This is the central housing of a suction-driven pool cleaner. A loose wedge in it shuts two suction tubes in turn. Datum: the tubes' mid-line, s upward along it, t toward the upper tube.
- Tubes: 42 mm outside, at t = ±29, ending at s = 124, cemented in.
- Wedge: apex radius 5 at t = -4, s = 104; faces at 13° to its middle; 75 long from the apex's centre; 46.8 wide at the apex, growing 0.6° a side. It swings 18°.
- Foot below, cemented: its joint is square to the tubes behind, at s = 31, and level in front, 8 mm above the datum point; the tubes lean 43° from level. Side covers lay tongues 2.4 thick on the foot's rim, to be held down.
- A collar of 49.5 bore turns round the upper tube from s = 127 to 148. Its band stops against a 49 mm outside round the lower tube.
- Bumper tongue, 24 × 3.6, enters downward at t = -63 and catches at s = 50.6.
- 100 N pull along the tubes, 0.3 bar suction, sun, chlorine, sand.
- 50,000 a year.

The wedge needs two seats, each with its own passage to a tube, and all of it must come out of one tool. I mould it in ASA, which stands sun and takes solvent cement. The halves part on the middle plane. One slide cores sockets and ducts from above, the other the chamber from below.

The seats stand at 22°, so a 13° wedge swings 2 × 9 = 18°. They meet in a notch of 5.3 mm radius, 0.3 more than the apex. The chamber's sides follow the wedge's draft with 0.6 mm of play, so that sand does not jam it.

The sockets have a 42.2 mm bore and are 24 and 32 mm deep. Their 49 mm outside is also the collar's bearing and the band's stop. Two lips under the joint locate the foot, and a flange 2.65 mm above it holds the covers' tongues down. Four slotted fins take the bumper's tongue, and its barbs catch under the lowest one.

CAD program (FreeCAD, mm):

```python
"""Valve body."""

import FreeCAD as App
import Part
from FreeCAD import Vector
from math import atan2, cos, pi, radians, sin, sqrt, tan

LEAN, AXIS_Z = 43, 42                       # the tubes' mid-line: its angle, and its height over the foot's centre
TUBES = App.Placement(Vector(0, 0, AXIS_Z), App.Rotation(Vector(0, 1, 0), LEAN - 90))
SOLE = TUBES.inverse()                      # the floor, as seen from the tubes
XZ = App.Placement(Vector(), App.Rotation(Vector(1, 0, 0), 90))
YZ = App.Placement(Vector(), App.Rotation(Vector(1, 1, 1), 120))
WALL = 3
DRAFT = 0.6
CEMENT = 0.1                                # the gap that solvent cement fills
TUBE_D = 42
TUBE_T = 29
TUBE_FROM = 124
SOCKET_BORE = TUBE_D + 2 * CEMENT
SOCKET_D, LOWER_MOUTH, UPPER_MOUTH, SOCKET_RIM = 49, 156, 148, 0.8
DUCT = [(20, 22.6), (106, 23.3), (120, SOCKET_D / 2)]       # s, radius
DUCT_FLATS = [(20, 16.5), (108, 20.5), (123, 25)]           # s, half width
DUCT_FRONT, DUCT_REAR, DUCT_CROWN = (38.7, 52.5, 54.5), (-47.5, -52.5, -54.5), 1.2
DUCT_BORE, DUCT_FLOOR = (18.6, 20.3), (30, 34)
APEX_T, APEX_S, SEAT_ANGLE, NOTCH_R = -4, 104, 22, 5.3      # the flapper's notch and seats
PORTS = [(8, 27), (-35, -14)]                               # openings in the seats, in t
CHAMBER_Y, CHAMBER_FRONT, CHAMBER_CROWN = 27.5, 39, 4.5
RIB_T, RIB_Y = 2.6, 34
BODY_RIBS = [(85, 30, -121), (73.5, 38, -113), (62, 46, -99)]   # height, front, rear
SEAM_Z, SEAM_S = 50, 31                     # the seam with the foot: level in front, square to the tubes behind
LIP_Y, LIP_DEEP, LIP_FRONT, LIP_REAR = 26.5, 3.5, 36, -28   # the chamber's side walls run on into the foot, from this x back to this t
FLANGE_T, FLANGE_Y, FLANGE_R, CLIP_GAP = 2.5, 36, 56, 2.65
SCALLOPS, SCALLOP_PITCH, SCALLOP_R, SCALLOP_DEEP = 4, 16, 9, 2.5
FINS, FIN_T, FIN_Y = (52, 64, 76, 88), -72, 19
BAND_FROM = 127
KNEE = (-63, 94)
TONGUE_W = 24
TONGUE_T = 3.6


def raised(z):
    return App.Placement(Vector(0, 0, z), App.Rotation())


def turned(points, t=0):
    """A profile of (radius, height) revolved about Z, set off by t."""
    points = [Vector(r, 0, z) for r, z in points]
    face = Part.Face(Part.makePolygon(points + points[:1]))
    return face.revolve(Vector(0, 0, 0), Vector(0, 0, 1), 360).translated(Vector(t, 0, 0))


def outline(points, radius=0):
    points = [Vector(x, y, 0) for x, y in points]
    if not radius:
        return Part.Face(Part.makePolygon(points + points[:1]))
    corners = []
    for before, corner, after in zip(points[-1:] + points[:-1], points, points[1:] + points[:1]):
        a, b = (before - corner).normalize(), (after - corner).normalize()
        half = a.getAngle(b) / 2
        inward = (a + b).normalize()
        corners.append((corner + a * (radius / tan(half)),
                        corner + inward * (radius / sin(half) - radius),
                        corner + b * (radius / tan(half))))
    edges = []
    for corner, after in zip(corners, corners[1:] + corners[:1]):
        edges += [Part.Arc(*corner).toShape(), Part.makeLine(corner[2], after[0])]
    return Part.Face(Part.Wire(edges))


def across(face, reach, plane=XZ):
    """A profile drawn out to both sides of its plane."""
    solid = face.translated(Vector(0, 0, -reach)).extrude(Vector(0, 0, 2 * reach))
    return solid.transformed(plane.toMatrix())


def block(x, y, z):
    return Part.makeBox(x[1] - x[0], y[1] - y[0], z[1] - z[0], Vector(x[0], y[0], z[0]))


def lofted(faces):
    return Part.makeLoft([face.OuterWire for face in faces], True, True)


def drafted(middle, end, reach):
    """A profile in the X-Z plane that shrinks to the end profile on both sides, with draft."""
    solid = lofted([end.translated(Vector(0, 0, -reach)), middle, end.translated(Vector(0, 0, reach))])
    return solid.transformed(XZ.toMatrix())


def rib(face, place, thick=RIB_T, reach=40):
    """A flat rib that thins toward both sides, where the mould opens."""
    edge = thick / 2 - reach * tan(radians(DRAFT))
    lens = outline([(-reach, -edge), (0, -thick / 2), (reach, -edge), (reach, edge), (0, thick / 2), (-reach, edge)])
    solid = face.translated(Vector(0, 0, -thick)).extrude(Vector(0, 0, 2 * thick))
    return solid.common(across(lens, 300, YZ)).transformed(place.toMatrix())


def slope(length, angle=DRAFT):
    return length * tan(radians(angle))


def vee(radius, angle, length):
    """A wedge with a round apex about the origin, opening toward -Y."""
    x, y = radius * cos(radians(angle)), radius * sin(radians(angle))
    wide = x + slope(length + y, angle)
    left, right = Vector(-x, y, 0), Vector(x, y, 0)
    arc = Part.Arc(left, Vector(0, radius, 0), right).toShape()
    sides = Part.makePolygon([right, Vector(wide, -length, 0), Vector(-wide, -length, 0), left])
    return Part.Face(Part.Wire([arc] + sides.Edges))


def crowned(edge, y, crown, radius, side=1):
    """A crowned end with rounded corners: the x at which it starts, and its edges from -y to y."""
    big = (y ** 2 + crown ** 2) / (2 * crown)
    middle = edge - side * big
    dx, dy = sqrt((big - radius) ** 2 - (y - radius) ** 2), y - radius
    grow = big / (big - radius)
    angle = (atan2(dy, dx) + pi / 2) / 2
    start = (middle + side * dx, y)
    bend = (middle + side * (dx + radius * cos(angle)), dy + radius * sin(angle))
    joint = (middle + side * dx * grow, dy * grow)
    low = [Vector(px, -py, 0) for px, py in (start, bend, joint)]
    high = [Vector(px, py, 0) for px, py in (joint, bend, start)]
    arcs = [Part.Arc(*low), Part.Arc(low[2], Vector(edge, 0, 0), high[0]), Part.Arc(*high)]
    return start[0], [arc.toShape() for arc in arcs]


def casing(s, inset):
    """The valve chamber's section at s; it widens toward the foot."""
    grow = slope(APEX_S - s) - inset
    y, front = CHAMBER_Y + grow, CHAMBER_FRONT + slope(20 - s) - inset
    low, high = Vector(front - CHAMBER_CROWN, -y, 0), Vector(front - CHAMBER_CROWN, y, 0)
    arc = Part.Arc(low, Vector(front, 0, 0), high).toShape()
    sides = Part.makePolygon([high, Vector(-70, y, 0), Vector(-70, -y, 0), low])
    return Part.Face(Part.Wire([arc] + sides.Edges)).translated(Vector(0, 0, s))


def chamber():
    """The room in which the flapper swings."""
    room = across(vee(NOTCH_R, SEAT_ANGLE, 150).translated(Vector(APEX_T, APEX_S, 0)), 40)
    return room.common(lofted([casing(-50, WALL + 0.5), casing(120, WALL + 0.5)]))


def seat_walls():
    middle, end = [vee(NOTCH_R + WALL + 0.4 - d, SEAT_ANGLE, 150 - d).translated(Vector(APEX_T, APEX_S, 0))
                   for d in (0, slope(CHAMBER_Y, 1))]
    wedge = drafted(middle, end, CHAMBER_Y)
    rims = [e for e in wedge.Edges if abs(abs(e.CenterOfMass.y) - CHAMBER_Y) < 0.01 and e.CenterOfMass.z > -40]
    wedge = wedge.makeFillet(2.5, rims)
    return wedge.common(lofted([casing(-50, 0), casing(120, -0.6)]))


def duct_flats(side, inset):
    """The flat-sided taper that leads from a socket to its seat."""
    faces = []
    radius = 7 - inset
    bend = radius * (1 - cos(radians(45)))
    back = -side * 8
    for (s, y), edge in zip(DUCT_FLATS, DUCT_FRONT if side > 0 else DUCT_REAR):
        y, edge = y - inset, edge - side * inset
        x, front = crowned(edge, y, DUCT_CROWN, radius, side)
        high = [Vector(back + side * radius, y, 0), Vector(back + side * bend, y - bend, 0), Vector(back, y - radius, 0)]
        low = [Vector(back, radius - y, 0), Vector(back + side * bend, bend - y, 0), Vector(back + side * radius, -y, 0)]
        wire = Part.Wire(front + [
            Part.makeLine(Vector(x, y, 0), high[0]),
            Part.Arc(*high).toShape(),
            Part.makeLine(high[2], low[0]),
            Part.Arc(*low).toShape(),
            Part.makeLine(low[2], Vector(x, -y, 0)),
        ])
        faces.append(Part.Face(wire).translated(Vector(0, 0, s)))
    return lofted(faces)


def duct_room(side):
    """The passage from a tube to its seat; the seat's plate stands round the port."""
    mouth = UPPER_MOUTH if side > 0 else LOWER_MOUTH
    bore, floor = SOCKET_BORE / 2, DUCT_FLOOR[side < 0]
    seat = across(vee(NOTCH_R + WALL, SEAT_ANGLE, 150).translated(Vector(APEX_T, APEX_S, 0)), 40)
    seat = seat.cut(block(PORTS[side < 0], (-50, 50), (0, 200)))
    room = turned([(0, floor), (DUCT_BORE[0], floor), (DUCT_BORE[1], TUBE_FROM), (0, TUBE_FROM)], side * TUBE_T)
    room = room.common(duct_flats(side, WALL))
    socket = turned([(0, TUBE_FROM - 2), (DUCT_BORE[1], TUBE_FROM - 2), (DUCT_BORE[1] + 0.1, TUBE_FROM), (bore, TUBE_FROM), (bore + slope(mouth - TUBE_FROM, 0.5), mouth - 1),
                     (bore + 0.9, mouth), (0, mouth)], side * TUBE_T)
    return room.fuse(socket).removeSplitter().cut(seat)


def seam(lift, front=90, rear=-70):
    """The seam between body and foot in the tubes' X-Z plane, moved toward the body by lift: front, corner, rear."""
    z, s = SEAM_Z + lift - AXIS_Z, SEAM_S + lift
    at = lambda x: (x * sin(radians(LEAN)) + z * cos(radians(LEAN)), z * sin(radians(LEAN)) - x * cos(radians(LEAN)))
    return [at(front), at((z * sin(radians(LEAN)) - s) / cos(radians(LEAN))), (rear, s)]


def under_seam(lift=0):
    front, corner, rear = seam(lift, 200, -150)
    return across(outline([front, corner, rear, (rear[0], front[1])]), 100)


def seam_lip():
    """The room of the two lips under the seam; they set the foot sideways and lengthwise"""
    y, deep = LIP_Y, LIP_DEEP
    section = outline([(-y, 1), (-y, 0), (0.15 - y, 0.5 - deep), (0.5 - y, -deep), (y - 0.5, -deep), (y - 0.15, 0.5 - deep), (y, 0), (y, 1)])
    lip = across(section, 100, YZ)
    lips = lip.transformed((SOLE * raised(SEAM_Z)).toMatrix()).fuse(lip.translated(Vector(0, 0, SEAM_S)))
    lips = lips.common(under_seam(0.5))
    lips = lips.common(block((-100, LIP_FRONT), (-50, 50), (0, 100)).transformed(SOLE.toMatrix()))
    return lips.common(across(outline([(LIP_REAR, SEAM_S), (LIP_REAR + 1, SEAM_S - 10), (LIP_REAR, -100), (100, -100), (100, 50), (LIP_REAR, 50)]), 50))


def flange(lift):
    """The flange along the seam, which holds the side covers' tongues down on the foot."""
    x = sqrt(FLANGE_R ** 2 - FLANGE_Y ** 2)
    low, high = Vector(x, -FLANGE_Y, 0), Vector(x, FLANGE_Y, 0)
    arc = Part.Arc(low, Vector(FLANGE_R, 0, 0), high).toShape()
    sides = Part.makePolygon([high, Vector(-80, FLANGE_Y, 0), Vector(-80, -FLANGE_Y, 0), low])
    plan = Part.Face(Part.Wire([arc] + sides.Edges))
    plan = plan.translated(Vector(0, 0, -80)).extrude(Vector(0, 0, 160))
    y = FLANGE_Y + SCALLOP_R - SCALLOP_DEEP
    plan = plan.cut([Part.makeCylinder(SCALLOP_R, 180, Vector((i - (SCALLOPS - 1) / 2) * SCALLOP_PITCH, side * y, -90))
                     for i in range(SCALLOPS) for side in (-1, 1)])
    middle, end = [outline(seam(lift + d, 90 - d, d - 49) + seam(lift + FLANGE_T - d, 90 - d, d - 49)[::-1])
                   for d in (0, slope(40))]
    return drafted(middle, end, 40).common(plan.transformed(SOLE.toMatrix()))


def body_rib(z, front, rear):
    x, nose = crowned(front, RIB_Y, 11, 8)
    tail = Part.Ellipse(Vector(rear + 50, 0, 0), 50, RIB_Y).toShape(pi / 2, 3 * pi / 2)
    plan = Part.Wire(nose + [
        Part.makeLine(Vector(x, RIB_Y, 0), Vector(rear + 50, RIB_Y, 0)),
        tail,
        Part.makeLine(Vector(rear + 50, -RIB_Y, 0), Vector(x, -RIB_Y, 0)),
    ])
    return rib(Part.Face(plan), SOLE * raised(z))


def tongue_way():
    """The slot through the fins that takes the bumper's tongue."""
    faces = []
    for s in (FINS[0] - 3, FINS[-1] + 5):
        x, y = TONGUE_T / 2 + 0.15 + slope(s - FINS[0]), TONGUE_W / 2 + 0.15 + slope(s - FINS[0])
        faces.append(outline([(-x, -y), (x, -y), (x, y), (-x, y)]).translated(Vector(KNEE[0], 0, s)))
    return lofted(faces)


def make_valve_body():
    parts = []
    for side, mouth in ((1, UPPER_MOUTH), (-1, LOWER_MOUTH)):
        duct = turned([(0, DUCT[0][0]), *[(r, s) for s, r in DUCT], (SOCKET_D / 2, TUBE_FROM), (0, TUBE_FROM)], side * TUBE_T)
        duct = duct.common(duct_flats(side, 0))
        socket = turned([(0, DUCT[-1][0] + 1), (SOCKET_D / 2, DUCT[-1][0] + 1), (SOCKET_D / 2, mouth - 0.5), (SOCKET_D / 2 - 0.5, mouth), (0, mouth)], side * TUBE_T)
        parts.append(duct.fuse(socket).removeSplitter())
    rim = SOCKET_D / 2 + SOCKET_RIM
    parts.append(turned([(0, LOWER_MOUTH - 3), (SOCKET_D / 2 - 0.3, LOWER_MOUTH - 3), (rim, LOWER_MOUTH - 2), (rim, LOWER_MOUTH - 0.5), (rim - 0.5, LOWER_MOUTH), (0, LOWER_MOUTH)], -TUBE_T))
    # Web between the sockets
    middle, end = [outline([(d - 8, APEX_S + d), (8 - d, APEX_S + d), (8 - d, BAND_FROM - 3 - d), (d - 8, BAND_FROM - 3 - d)])
                   for d in (0, slope(2))]
    parts.append(drafted(middle, end, 2))
    for row in BODY_RIBS:
        parts.append(body_rib(*row))
    parts.append(flange(CLIP_GAP))
    for s in FINS:
        parts.append(rib(outline([(-36, -FIN_Y - 1), (-36, FIN_Y + 1), (FIN_T, FIN_Y), (FIN_T, -FIN_Y)], 3), raised(s), 2.4))

    body = seat_walls()
    for part in parts:
        body = body.fuse(part).removeSplitter()
    body = body.cut([under_seam().cut(seam_lip()), chamber(), duct_room(1), duct_room(-1), tongue_way()])
    return body.removeSplitter()


result = make_valve_body()
Part.show(result)
```
